The pedestal of a floor-standing robot arm joins a flat foot to the swing drive 351 mm above it, and houses the drive's motor and the leads; 300 are needed a year. With the foot's top as z = 0 and the swing axis as centre, the foot offers eight M12 screws on a 300 mm circle, the first 22.5° from the x axis, and two 10 mm dowels on the same circle at 90° and 270°, and the drive has a 284 mm flange with eight M10 screws on 258 mm, the first at 0°, a 12 mm dowel on the same circle at 67.5° and a 225.8 mm spigot, under which an 80 mm square motor hangs 66.9 mm off centre, at x = -66.9, down to z = 130. A connector plate of 134 x 128 mm must stand at x = 196, z = 74, on four M4 screws 61 mm to either side of its middle and 56 mm above and below it, a hand must reach the leads from the opposite side, the inside must keep out oil mist, and the arm brings 430 N m of tilt and, in a blow on its end stop, about 9 kN m of twist.

The twist calls for a closed round section, and the inside has to hold a motor, so I make a hollow iron casting with a core. The body is 284 mm across with 10 mm walls, which leaves 264 mm inside. At the foot it widens to a 330 mm skirt for the M12 circle.

At the top the wall turns inward into a deck 26 mm thick, with a 26 mm cone under it. That gives the M10 threads depth and lets the core's shape run smoothly. The deck's 226 mm bore centres the drive.

A box-shaped neck carries the connector face out to x = 196. Opposite, a flat pad surrounds a 140 x 150 mm hatch, large enough for a hand, with eight M4 threads to press a gasket evenly. The motor stands 39 mm behind the hatch's face and hides the middle 80 mm of its width, so one reaches past it through 30 mm on either side: enough for the fingers, not for a fist. Both openings also support the core. The sides of neck and pad have 1° of draft. Of the two dowel places in the skirt, one is a hole and one a slot, so their distance may vary.

CAD program (CadQuery, mm):

```python
"""Pedestal."""

import cadquery as cq

PITCH = {3: 0.5, 4: 0.7, 5: 0.8, 6: 1, 8: 1.25, 10: 1.5, 12: 1.75}  # ISO 261
CLEARANCE = {3: 3.4, 4: 4.5, 5: 5.5, 6: 6.6, 8: 9, 10: 11, 12: 13.5}  # ISO 273, medium
DRILL_POINT = 0.3  # of the diameter, at 118 degrees
DRAFT = 1
LEAD_IN = 0.5
SLOT_PLAY = 1  # a dowel's slot is so much longer than it is wide
FOOT_H = 34
PEDESTAL_D, PEDESTAL_H, PEDESTAL_WALL = 284, 351, 10
SKIRT_D, SKIRT_H, SKIRT_TOP, SKIRT_PCD = 330, 24, 60, 300
DECK_T = 26
DECK_BLEND = 26
CASE_PILOT = 226
CASE_PCD = 258
HATCH_W, HATCH_H, HATCH_Z, HATCH_R = 140, 150, 215, 25
HATCH_X = -146
HATCH_RIM = 15
PORT_W, PORT_H, PORT_X, PORT_Z, PORT_RIM = 132, 128, 196, 108, (13, 18)
STOP_PIN = 12


def turned(points):
    """A revolve about z of a profile of (radius, z)."""
    return cq.Workplane("XZ").polyline(points).close().revolve(360, (0, 0, 0), (0, 1, 0))


def rounded(w, h, r):
    return cq.Sketch().rect(w, h).vertices().fillet(r)


def drilled(d, depth):
    return turned([(0, 0), (d / 2, 0), (d / 2, depth), (0, depth + DRILL_POINT * d)]).val()


def reamed(d, depth, spare=1.5):
    r, pilot = d / 2, d - 0.2
    return turned([
        (0, 0), (r + LEAD_IN, 0), (r, LEAD_IN), (r, depth), (pilot / 2, depth),
        (pilot / 2, depth + spare), (0, depth + spare + DRILL_POINT * pilot)]).val()


def slotted(d, depth):
    """A dowel or spigot at centre places the piece, and a dowel in this slot clocks it. The slot points at the centre, so the distance between the two may scatter."""
    slot = cq.Workplane("XY").slot2D(d + SLOT_PLAY, d).extrude(depth)
    return slot.union(cq.Workplane(obj=drilled(d - 0.5, depth))).val()


def tapped(d, depth, spare_turns=3):
    pilot, spare = d - PITCH[d], spare_turns * PITCH[d]
    return turned([
        (0, 0), (d / 2, 0), (d / 2, depth), (pilot / 2, depth),
        (pilot / 2, depth + spare), (0, depth + spare + DRILL_POINT * pilot)]).val()


def holes(places, hole):
    """The same hole at every place, along the normal of the workplane."""
    return places.eachpoint(lambda at: hole.moved(at), True)


# Workplanes that look into the piece
base = cq.Workplane("XY")
deck = cq.Workplane(cq.Plane((0, 0, PEDESTAL_H), (1, 0, 0), (0, 0, -1)))
port = cq.Workplane(cq.Plane((PORT_X, 0, PORT_Z - FOOT_H), (0, -1, 0), (-1, 0, 0)))
hatch = cq.Workplane("YZ", origin=(HATCH_X, 0, HATCH_Z))

# Outside
r = PEDESTAL_D / 2
pedestal = turned([(0, 0), (SKIRT_D / 2, 0), (SKIRT_D / 2, SKIRT_H), (r, SKIRT_TOP), (r, PEDESTAL_H), (0, PEDESTAL_H)])
port_pad = port.placeSketch(rounded(PORT_W + 2, PORT_H, 8)).extrude(PORT_X - r + 4 * PEDESTAL_WALL, taper=-DRAFT)
hatch_pad = (
    hatch.placeSketch(rounded(HATCH_W + 2 * HATCH_RIM, HATCH_H + 2 * HATCH_RIM, HATCH_R + HATCH_RIM))
    .extrude(-HATCH_X - r + 4 * PEDESTAL_WALL, taper=-DRAFT)
)
pedestal = pedestal.union(port_pad).union(hatch_pad)

# Room, with the lead-in of the case's seat
room_r, top = r - PEDESTAL_WALL, PEDESTAL_H - DECK_T
room = turned([
    (0, -1), (room_r - PEDESTAL_WALL, -1), (room_r - PEDESTAL_WALL, SKIRT_H), (room_r, SKIRT_TOP),
    (room_r, top - DECK_BLEND), (CASE_PILOT / 2, top), (CASE_PILOT / 2, PEDESTAL_H - LEAD_IN),
    (CASE_PILOT / 2 + LEAD_IN, PEDESTAL_H), (0, PEDESTAL_H)])
hatch_opening = (
    cq.Workplane("YZ", origin=(HATCH_X - 1, 0, HATCH_Z))
    .placeSketch(rounded(HATCH_W, HATCH_H, HATCH_R))
    .extrude(1 - HATCH_X)
)
port_opening = (
    cq.Workplane("YZ", origin=(0, 0, PORT_Z - FOOT_H))
    .placeSketch(rounded(PORT_W - 2 * PORT_RIM[0], PORT_H - 2 * PORT_RIM[1], 6))
    .extrude(PORT_X + 1)
)
pedestal = pedestal.cut(room).cut(hatch_opening).cut(port_opening)

# Screws and dowels of the skirt
pedestal = (
    pedestal
    .cut(holes(base.polarArray(SKIRT_PCD / 2, 22.5, 360, 8), tapped(12, 24)))
    .cut(holes(base.pushPoints([(0, SKIRT_PCD / 2)]), reamed(10, 13)))
    .cut(holes(base.polarArray(SKIRT_PCD / 2, 270, 360, 1), slotted(10, 13)))
)

# Screws and stop pin of the case
pedestal = (
    pedestal
    .cut(holes(deck.polarArray(CASE_PCD / 2, 0, 360, 8), tapped(10, 19)))
    .cut(holes(deck.polarArray(CASE_PCD / 2, -67.5, 360, 1), reamed(STOP_PIN, 13)))
)

# Screws of the port and the hatch
PORT_SCREWS = [(0, s * (PORT_H / 2 - 8)) for s in (1, -1)] + [(s * (PORT_W / 2 - 5), 0) for s in (1, -1)]
pedestal = (
    pedestal
    .cut(holes(port.pushPoints(PORT_SCREWS), tapped(4, 10)))
    .cut(holes(hatch.rarray(HATCH_W + HATCH_RIM, HATCH_H / 2, 2, 2), tapped(4, 10)))
    .cut(holes(hatch.rarray(HATCH_W / 2, HATCH_H + HATCH_RIM, 2, 2), tapped(4, 10)))
)

# For the screws that hold the piece on the mill's plate; a sink takes their heads below a face that is milled
for start in (37, 53):
    places = base.polarArray((SKIRT_D - 23) / 2, start, 360, 4)
    pedestal = (
        pedestal
        .cut(places.circle(CLEARANCE[6] / 2).extrude(SKIRT_TOP))
        .cut(holes(places, drilled(17, 5)))
    )

result = pedestal
```
